This block closes the rear of a servo motor and carries what sits there. Sizes in mm: z from the motor's mounting face, x and y from the shaft axis, y up.
- Housing: 58 square, ends at z 109, bore 55 × 5 deep, O-ring 53 × 1; 2.5 dowel at (16.5, 25.5), 4.4 out; M3 screws at (±26.2, ±17) ending at z 114.
- Bearing 26 outside, z 105.6 to 113.6, must slide; a wave washer behind it works at 1.4 high. Load 46 N.
- Resolver 37 across, 3 thick rim from z 117; turned by hand to zero it, then clamped by three M2.5 screws on a 42 circle.
- Connector on top at y 35, centred on z 122: 12.9 nose, four M2 at ±9, 14 leads.
- Two plugs, 7.5 × 3.2 and 6 × 2.6, pass forward at (7.4, 20.3) and (−3, 21.4).
- Cover at z 133: M3 at (±20.3, ±20.3).
- M3 earth terminal.
- IP54; 10,000 yearly.

One piece has to hold bearing, resolver, connector and cover in line, with pockets from both ends. At 10,000 a year that is a die casting in A380, with draft on its cored walls, machined at seats, joints and threads.

The spigot, the 26.01 mm bearing seat and the 37.02 mm resolver seat share one axis. The bearing seat is slightly large so that the ring slides, and its floor at z 115 leaves the washer its 1.4 mm. The resolver seat centres the rim but lets it turn. The clamp screws stand at 40, 145 and 250 degrees, which leaves one wide space for the resolver's leads to swing through.

A 21.4 mm wide window passes the plugs. It starts 16.8 mm above the axis, clear of the bearing's hub, whose radius is 16.3 mm at its root. The leads drop through a 13 mm port, which also centres the connector's nose.

The earth boss is spot-faced and left free of paint, and a web ties it to a cover-screw boss. Pockets in the upper corners keep the walls there to 2.2 mm at the rear, growing with the draft to about 3.4 mm deeper in.

CAD program (FreeCAD, mm):

```python
"""Rear block."""

import math

import FreeCAD as App
import Part
from FreeCAD import Vector

FIT = 0.04  # a spigot's clearance, on the diameter
LEAD_IN = 0.4
EDGE_BREAK = 0.3  # chamfer on the block's cut edges that a hand meets
LEFT_CORING_BREAK = 0.31  # the rim of the pocket at -x is broken a little wider
STOCK = 0.4  # on cast faces that are machined
TIE_X = 26.2
TIE_Y = 17
SPIGOT_D = 55
SPIGOT_L = 4
DOWEL_AT = (16.5, 25.5)
DOWEL_OUT = 4.4
DOWEL_HOLE = 2.6
BOSS_D = 7
SEAL_GROOVE_W = 1.3
SEAL_GROOVE_D = 53.4
SEAL_LAND = 1.3
REAR_BEARING, REAR_BEARING_Z = (10, 26, 8, 15.1), 105.6
REAR_BEARING_END = REAR_BEARING_Z + REAR_BEARING[2]
PRELOAD_WASHER = dict(outer=25.6, inner=21.4, t=0.3, high=1.4)  # free height 2.6, 40 N
BODY, HOUSING_END = 58, 109
BLOCK_END, BLOCK_TOP, BEVEL, BLOCK_DRAFT = 133, 35, 10.5, 1
BLOCK_SPIGOT_BORE, BLOCK_HUB_D, WALL_FRONT, WALL_REAR = 51.4, 31.4, 114.5, 120
BEARING_FLOOR, WALL_HOLE = REAR_BEARING_END + PRELOAD_WASHER["high"], 21
CHAMBER, CHAMBER_TOP, CHAMBER_BEVEL, CORE_DRAFT = 24.7, 28.6, 42.4, 2.5
WINDOW_W, WINDOW_X, WINDOW_LOW, WINDOW_END = 21.4, 1.9, 16.8, 112  # the plugs pass forward through the bearing wall
CORING_WALL, CORING_LEG, CORING_END = 2.2, 13.4, 111.5  # pockets in the upper corners
EARTH_AT, EARTH_Z, EARTH_FACE_D, EARTH_WEB_W = (-13.2, 21.4), 122.5, 6.2, 5  # a boss that is spot-faced and left bare; a web ties it to the cover screw's boss
COVER_SCREW = 20.3
REAR_WIDTH = BODY - 2 * (BLOCK_END - HOUSING_END) * math.tan(math.radians(BLOCK_DRAFT))
RESOLVER_D = 37
RESOLVER_Z = 117
RESOLVER_SEAT_D = RESOLVER_D + 0.02  # centres the stator, and lets it turn for zeroing
CLAMP_CIRCLE = 42
CLAMP_D = 8
CLAMP_HEEL, CLAMP_RELIEF = 22.6, 0.4  # each clamp bridges from its heel to the rim, so its screw always squeezes the rim
CLAMP_ANGLES = (40, 145, 250)
SWIVEL_Z = 122
PORT_D, PORT_DEPTH = 13, 11.5
BASE_SCREW = 9
ORIGIN, X, Z = Vector(0, 0, 0), Vector(1, 0, 0), Vector(0, 0, 1)
TIE_POINTS = [(i * TIE_X, j * TIE_Y) for i in (1, -1) for j in (1, -1)]
COVER_POINTS = [(i * COVER_SCREW, j * COVER_SCREW) for i in (1, -1) for j in (1, -1)]
BASE_POINTS = [(i * BASE_SCREW, j * BASE_SCREW) for i in (1, -1) for j in (1, -1)]
TIE_TAP = (3, 2.5, 6, 7)
COVER_TAP = (3, 2.5, 7.5, 8.5)
EARTH_TAP = (3, 2.5, 5.5, 6.4)
CLAMP_TAP, BASE_TAP = (2.5, 2.05, 6.5, 7.5), (2, 1.6, 4.2, 5)


def polar(radius, degrees):
    return radius * math.cos(math.radians(degrees)), radius * math.sin(math.radians(degrees))


def lean(height, degrees):
    return height * math.tan(math.radians(degrees))


def outline(points, z=0, inset=0):
    """A closed outline through points; a third number rounds that corner. A convex one can be inset."""
    corners = [Vector(p[0], p[1], z) for p in points]
    bends = []
    for i, corner in enumerate(corners):
        u = (corners[i - 1] - corner).normalize()
        v = (corners[(i + 1) % len(corners)] - corner).normalize()
        half = u.getAngle(v) / 2
        middle = (u + v).normalize()
        corner = corner + middle * (inset / math.sin(half))
        radius = max(points[i][2] - inset, 0) if len(points[i]) == 3 else 0
        if radius > 0:
            reach = radius / math.tan(half)
            bends.append((corner + u * reach, corner + middle * (radius / math.sin(half) - radius), corner + v * reach))
        else:
            bends.append((corner,))
    edges = []
    for bend, following in zip(bends, bends[1:] + bends[:1]):
        if len(bend) == 3:
            edges.append(Part.Arc(*bend).toShape())
        edges.append(Part.LineSegment(bend[-1], following[0]).toShape())
    return Part.Wire(edges)


def drafted(points, start, end, taper):
    """A convex outline drawn out from z = start to z = end, narrowing on the way."""
    return Part.makeLoft([outline(points, start), outline(points, end, lean(abs(end - start), taper))], True, True)


def rectangle(x1, x2, y1, y2, radius):
    """Corners of a rounded rectangle."""
    return [(x1, y1, radius), (x2, y1, radius), (x2, y2, radius), (x1, y2, radius)]


def half_section(points):
    """The outline (radius, z) of a round feature."""
    return Part.Face(outline(points).rotated(ORIGIN, X, 90))


def tapped_hole(thread, drill, thread_depth, drill_depth):
    """What tap and drill take away, from z = 0 downward."""
    return half_section([(0, 0), (thread / 2, 0), (thread / 2, -thread_depth), (drill / 2, -thread_depth), (drill / 2, -drill_depth), (0, -drill_depth - lean(drill / 2, 20))]).revolve(ORIGIN, Z, 360)


SHIELD_DOWEL = (DOWEL_HOLE, DOWEL_OUT + 0.6)
DOWEL_MOUTH = 3.5


def dowel_hole(d, depth):
    """A blind hole with a spotted mouth, from z = 0 downward."""
    return half_section([(0, 0), (DOWEL_MOUTH / 2, 0), (d / 2, lean((d - DOWEL_MOUTH) / 2, 31)), (d / 2, -depth), (0, -depth - lean(d / 2, 20))]).revolve(ORIGIN, Z, 360)


def spigot_profile(face, way):
    """A spigot with its O-ring groove and lead-in, from its root on face to its end."""
    r, root = (SPIGOT_D - FIT) / 2, SEAL_GROOVE_D / 2
    steps = [(r, 0), (r, SEAL_LAND), (root, SEAL_LAND), (root, SEAL_LAND + SEAL_GROOVE_W), (r, SEAL_LAND + SEAL_GROOVE_W), (r, SPIGOT_L - LEAD_IN), (r - LEAD_IN, SPIGOT_L)]
    return [(radius, face + way * z) for radius, z in steps]


def face_at(part, z):
    """The largest flat face at that height."""
    return max((f for f in part.Faces if all(abs(v.Z - z) < 0.01 for v in f.Vertexes)), key=lambda f: f.Area)


def bevelled(half, top, bevel_sum, radius, square_top=False):
    """Corners of an outline that is bevelled along |x| + |y| = bevel_sum; a square top keeps sharp corners."""
    upper = [(half, top, 0)] if square_top else [(half, bevel_sum - half, radius), (bevel_sum - top, top, radius)]
    right = [(bevel_sum - half, -half, radius), (half, half - bevel_sum, radius), *upper]
    return right + [(-x, y, r) for x, y, r in right[::-1]]


BLOCK_NOSE = HOUSING_END - SPIGOT_L
FRONT_CORE = [(BLOCK_HUB_D / 2, BLOCK_NOSE - STOCK), (BLOCK_SPIGOT_BORE / 2, BLOCK_NOSE - STOCK), (BLOCK_SPIGOT_BORE / 2 - 0.55, WALL_FRONT, 1), (BLOCK_HUB_D / 2 + 0.55, WALL_FRONT, 1)]


def block_casting():
    front, back, nose = HOUSING_END - STOCK, BLOCK_END + STOCK, BLOCK_NOSE
    seat = REAR_BEARING[1] / 2
    casting = drafted(bevelled(BODY / 2, BLOCK_TOP + 2 * STOCK, BODY - BEVEL, 0.8, True), front, back, BLOCK_DRAFT)
    spigot = half_section([(0, front), (SPIGOT_D / 2 + STOCK + 0.15, front), (SPIGOT_D / 2 + STOCK, nose - STOCK), (0, nose - STOCK)]).revolve(ORIGIN, Z, 360)
    casting = casting.fuse(spigot).removeSplitter()
    casting = casting.cut(half_section(FRONT_CORE).revolve(ORIGIN, Z, 360))
    casting = casting.cut(drafted(bevelled(CHAMBER, CHAMBER_TOP, CHAMBER_BEVEL, 3), back, WALL_REAR, CORE_DRAFT))

    for x, y in COVER_POINTS:
        casting = casting.fuse(Part.makeCone(BOSS_D / 2 + 0.6, BOSS_D / 2, back - WALL_REAR, Vector(x, y, WALL_REAR)))
    earth_high = EARTH_Z + STOCK - WALL_REAR
    earth = Vector(*EARTH_AT, WALL_REAR)
    casting = casting.fuse(Part.makeCone(EARTH_FACE_D / 2 + 0.15, EARTH_FACE_D / 2 - 0.1, earth_high, earth))
    # the web's ends lie inside the two bosses
    along = Vector(-COVER_SCREW, COVER_SCREW, WALL_REAR) - earth
    across = Z.cross(along).normalize()
    low, high = EARTH_WEB_W / 2, EARTH_WEB_W / 2 - lean(earth_high, 5)
    up = Vector(0, 0, earth_high)
    web = [earth - across * low, earth + across * low, earth + across * high + up, earth - across * high + up]
    casting = casting.fuse(Part.Face(Part.makePolygon(web + web[:1])).extrude(along)).removeSplitter()

    relief = drafted(rectangle(CLAMP_HEEL - CLAMP_D, CLAMP_HEEL, -(CLAMP_D + 1) / 2, (CLAMP_D + 1) / 2, 0.8), WALL_REAR, WALL_REAR - CLAMP_RELIEF, 10)
    for a in CLAMP_ANGLES:
        casting = casting.cut(relief.rotated(ORIGIN, Z, a))
    window_top = CHAMBER_TOP - 1
    window = rectangle(WINDOW_X - WINDOW_W / 2, WINDOW_X + WINDOW_W / 2, WINDOW_LOW, window_top, 1.5)
    casting = casting.cut(drafted(window, WALL_REAR, WINDOW_END, CORE_DRAFT))
    x, y = REAR_WIDTH / 2 - CORING_WALL, BLOCK_TOP - CORING_WALL
    for side in (1, -1):
        corner = [(side * x, y, 1.5), (side * (x - CORING_LEG), y, 1.5), (side * x, y - CORING_LEG, 1.5)]
        casting = casting.cut(drafted(corner, back, CORING_END, 2))
    bore = half_section([(0, nose - STOCK), (seat - 0.3, nose - STOCK), (seat - 0.8, BEARING_FLOOR - STOCK, 0.8), (WALL_HOLE / 2 - 0.35, BEARING_FLOOR - STOCK), (WALL_HOLE / 2 - 0.5, RESOLVER_Z + STOCK),
                         (RESOLVER_D / 2 - 0.55, RESOLVER_Z + STOCK, 0.8), (RESOLVER_D / 2 - 0.35, WALL_REAR), (0, WALL_REAR)])
    return casting.cut(bore.revolve(ORIGIN, Z, 360))


BLOCK_BEARING_SEAT = [(REAR_BEARING[1] / 2 + LEAD_IN, BLOCK_NOSE), ((REAR_BEARING[1] + 0.01) / 2, BLOCK_NOSE + LEAD_IN), ((REAR_BEARING[1] + 0.01) / 2, BEARING_FLOOR), (WALL_HOLE / 2, BEARING_FLOOR), (WALL_HOLE / 2, RESOLVER_Z)]
RESOLVER_SEAT = [(RESOLVER_SEAT_D / 2 + LEAD_IN, WALL_REAR), (RESOLVER_SEAT_D / 2, WALL_REAR - LEAD_IN), (RESOLVER_SEAT_D / 2, RESOLVER_Z), (WALL_HOLE / 2, RESOLVER_Z)]


def coring_rims(rear_face):
    """The rims of the two corner pockets, the one at -x first."""
    upper = sorted(rear_face.Wires, key=lambda w: w.BoundBox.Center.y)[-2:]
    return sorted(upper, key=lambda w: w.BoundBox.Center.x)


far = BODY
turning = half_section([(0, BLOCK_NOSE - 1), (far, BLOCK_NOSE - 1), (far, HOUSING_END), *spigot_profile(HOUSING_END, -1), *BLOCK_BEARING_SEAT[:-1], *RESOLVER_SEAT[::-1], (0, WALL_REAR)])
block = block_casting().cut(turning.revolve(ORIGIN, Z, 360))
block = block.common(Part.makeBox(2 * far, far + BLOCK_TOP, BLOCK_END, Vector(-far, -far, 0))).removeSplitter()

front, rear = face_at(block, HOUSING_END), face_at(block, BLOCK_END)
seat = max(block.Faces, key=lambda f: f.CenterOfMass.y)
rims = [front.OuterWire, rear.OuterWire, coring_rims(rear)[1]]
sides = sorted(seat.Edges, key=lambda e: e.CenterOfMass.x)
block = block.makeChamfer(EDGE_BREAK, [*[edge for rim in rims for edge in rim.Edges], sides[0], sides[-1]])
block = block.makeChamfer(LEFT_CORING_BREAK, coring_rims(face_at(block, BLOCK_END))[0].Edges)

top, inward = Vector(0, BLOCK_TOP, SWIVEL_Z), Vector(0, -1, 0)
block = block.cut(Part.makeCylinder(PORT_D / 2, PORT_DEPTH, top, inward))
block = block.cut(Part.makeCone(PORT_D / 2 + LEAD_IN, PORT_D / 2, LEAD_IN, top, inward))

holes = []
for x, z in BASE_POINTS:
    holes.append(tapped_hole(*BASE_TAP).rotated(ORIGIN, X, -90).translated(top + Vector(x, 0, z)))
for x, y in TIE_POINTS:
    holes.append(tapped_hole(*TIE_TAP).rotated(ORIGIN, X, 180).translated(Vector(x, y, HOUSING_END)))
holes.append(dowel_hole(*SHIELD_DOWEL).rotated(ORIGIN, X, 180).translated(Vector(*DOWEL_AT, HOUSING_END)))
for x, y in COVER_POINTS:
    holes.append(tapped_hole(*COVER_TAP).translated(Vector(x, y, BLOCK_END)))
for a in CLAMP_ANGLES:
    holes.append(tapped_hole(*CLAMP_TAP).translated(Vector(*polar(CLAMP_CIRCLE / 2, a), WALL_REAR)))
for hole in holes:
    block = block.cut(hole)

earth = Vector(*EARTH_AT, EARTH_Z)
block = block.cut(Part.makeCylinder(EARTH_FACE_D / 2, STOCK, earth))
block = block.cut(tapped_hole(*EARTH_TAP).translated(earth))

result = block
Part.show(result)
```
